- Job: join the upper and lower fuselage shells along the starboard seam of a drone's engine bay, and line up their edges during bonding.
- Datum: rear face of the firewall, y = 0, positive aft. The tail opening is at y = 96.
- Shells: PC, 1.4 mm thick, butted at the seam. Outside half width is 72 mm at y = 4 and 55 mm at y = 96. The seam falls 14 mm between those stations, and the flanks curve away above and below it.
- Room: 8 mm inward from the shells.
- Load: the engine hangs from the firewall, so only vibration and handling reach this seam. Allow 200 N along it.
- Environment: warm engine bay, petrol vapour.
- Quantity: 80 a year.

Two 1.4 mm edges butted together give almost no glue area, so the strip has to turn the butt into a lap. It reaches 10 mm above and 10 mm below the seam. Over its 93.6 mm length that is about 936 mm² on each shell, and 200 N shears the glue at only 0.2 MPa.

The flank tapers, curves and drops at the same time. Powder-printed PA12 follows that shape without a tool and stands petrol vapour. The outer face is set 0.12 mm inside the shell for the glue line.

A thickness of 0.8 mm lets the strip flex to the real shells as they are clamped. It starts 0.2 mm behind the firewall and stops about 2 mm short of the tail opening, so neither end holds the shells off.

The model, in CadQuery:

```python
"""Starboard engine seam strip, drawn in the drone's own frame: x to port, y aft, z up from the floor.
The rear face of the firewall, the brief's y = 0, is at y = 1646 here."""

from math import atan, copysign, cos, exp, sin, sqrt
import cadquery as cq

SHELL = 1.4
BOND = 0.12  # glue line on curved faces
SEAM_STRIPS = {"engine": (1646, 1740, 10)}
SEAM_STRIP_T = 0.8
HULL = dict(
    rows=[(22, 0, 331, 331, 331), (52, 60, 371, 298, 331), (150, 107, 417, 268, 334), (260, 134, 466, 242, 341),
          (400, 154, 504, 207, 356), (560, 168, 523, 175, 375), (720, 172, 525, 155, 391), (880, 164, 514, 154, 401),
          (1040, 147, 497, 171, 403), (1200, 127, 482, 196, 399), (1360, 108, 470, 220, 386), (1520, 90, 452, 239, 365),
          (1650, 72, 431, 253, 345), (1742, 55, 408, 265, 331)],
    # y, fullness of the back, lean of the flanks: the chine grows from y 500 until just past amidships, and runs on to the rear wing
    chine=[(500, 0.66, 0.03), (950, 0.56, 0.15)], flanks=(0.7, 0.9), belly=0.8, band=3.5)
PLAY = 0.2  # of tabs, tubes and plugs in cut holes


def between(rows, t, knots):
    """The row at t on a smooth curve through the rows."""
    k = min(sum((t - v) * (knots[-1] - knots[0]) > 0 for v in knots[1:]), len(rows) - 2)

    def rate(i, j):
        a = min(max(i - 1, 0), len(rows) - 3)
        (p, q, r), (u, v, w) = knots[a:a + 3], (row[j] for row in rows[a:a + 3])
        return (v - u) / (q - p) + ((w - v) / (r - q) - (v - u) / (q - p)) / (r - p) * (2 * knots[i] - p - q)

    h = knots[k + 1] - knots[k]
    s = (t - knots[k]) / h
    return [(1 + 2 * s) * (1 - s) ** 2 * rows[k][j] + s * (1 - s) ** 2 * h * rate(k, j) + s * s * (3 - 2 * s) * rows[k + 1][j] + s * s * (s - 1) * h * rate(k + 1, j)
            for j in range(1, len(rows[0]))]


def steps(a, b, n):
    return [a + (b - a) * k / (n - 1) for k in range(n)]


def blossom(poles, turns):
    for t in turns:
        poles = [tuple(u + (v - u) * t for u, v in zip(p, q)) for p, q in zip(poles, poles[1:])]
    return poles[0]


def stretch(poles, a, b):
    """The poles of the same Bezier curve from a to b."""
    n = len(poles) - 1
    return [blossom(poles, [a] * (n - k) + [b] * k) for k in range(n + 1)]


def height(poles, along):
    """Where a Bezier curve stands at this value of its first coordinate."""
    a, b, n = 0, 1, len(poles) - 1
    for _ in range(30):
        t = (a + b) / 2
        a, b = (t, b) if (blossom(poles, [t] * n)[0] - along) * (poles[-1][0] - poles[0][0]) < 0 else (a, t)
    return blossom(poles, [t] * n)[1]


def closed(*curves):
    """A wire of Bezier curves, joined by straight lines."""
    edges = []
    for poles, after in zip(curves, curves[1:] + curves[:1]):
        edges.append(cq.Edge.makeBezier([cq.Vector(*p) for p in poles]))
        edges.append(cq.Edge.makeLine(cq.Vector(*poles[-1]), cq.Vector(*after[0])))
    return cq.Wire.assembleEdges(edges)


def station(form, y, wall=0.0):
    """Half width, top, bottom and widest line of a fuselage or pod at y, wall inside its skin."""
    rows = form["rows"]
    nose, way = rows[0][0], copysign(1, rows[1][0] - rows[0][0])
    knots = [sqrt(abs(r[0] - nose)) for r in rows]
    row = lambda d: between(rows, sqrt(max(d, 0)), knots)
    depth = (y - nose) * way
    sizes = row(depth)
    for j, out in enumerate((1, 1, -1) if wall else ()):
        lean = 0
        for _ in range(6):
            d = max(depth - wall * sin(lean), 0.002)
            lean = atan(out * (row(d + 0.001)[j] - row(d - 0.001)[j]) / 0.002)
        sizes[j] = row(depth - wall * sin(lean))[j] - out * wall * cos(lean)
    return sizes


def band(form, y):
    """The wall stands upright this far to each side of the seam, where its flange is routed off."""
    return form["band"] * (1 - exp(-abs(y - form["rows"][0][0]) / 2) * 0.8)


def arch(form, y, side, wall=0.0):
    """Poles (x, z) of the back (side 1) or belly (side -1) at y."""
    half, top, bottom, mid = station(form, y, wall)
    (y0, crown0, lean0), (y1, crown1, lean1) = form["chine"]
    t = min(max((y - y0) / (y1 - y0), 0), 1)
    t = t * t * (3 - 2 * t)
    mid += side * band(form, y)
    if side > 0:
        high, flank, crown = top - mid, form["flanks"][0], crown0 + (crown1 - crown0) * t
    else:
        high, flank, crown = bottom - mid, form["flanks"][1], form["belly"]
    right = [(half, mid), (half - (lean0 + (lean1 - lean0) * t) * flank * abs(high), mid + flank * high), (crown * half, mid + (1.6 - flank / 2) * high)]
    return right + [(-x, z) for x, z in right[::-1]]


def seam_face(y, lap, wall):
    """Curves (x, z) of the port flank, wall inside its skin, from lap under the seam to lap over it."""
    mid, runs = station(HULL, y)[3], []
    for side in (-1, 1):
        poles = arch(HULL, y, side, wall)
        turn = height([(z, t) for (_, z), t in zip(stretch(poles, 0, 0.5), steps(0, 0.5, 6))], mid + side * lap)
        runs.append(stretch(poles, 0, turn)[::side])
    return runs


def make_seam_strip(kind):
    """Bonded behind the seam of the two shells."""
    first, last, lap = SEAM_STRIPS[kind]

    def ring(y):
        outer, inner = (seam_face(y, lap, SHELL + BOND + t) for t in (0, SEAM_STRIP_T))
        return closed(*([(x, y, z) for x, z in poles] for poles in (*outer, *(poles[::-1] for poles in inner[::-1]))))

    return cq.Workplane(obj=cq.Solid.makeLoft([ring(y) for y in steps(first + PLAY, last - PLAY, 8)]))


result = make_seam_strip("engine").mirror("YZ")
```
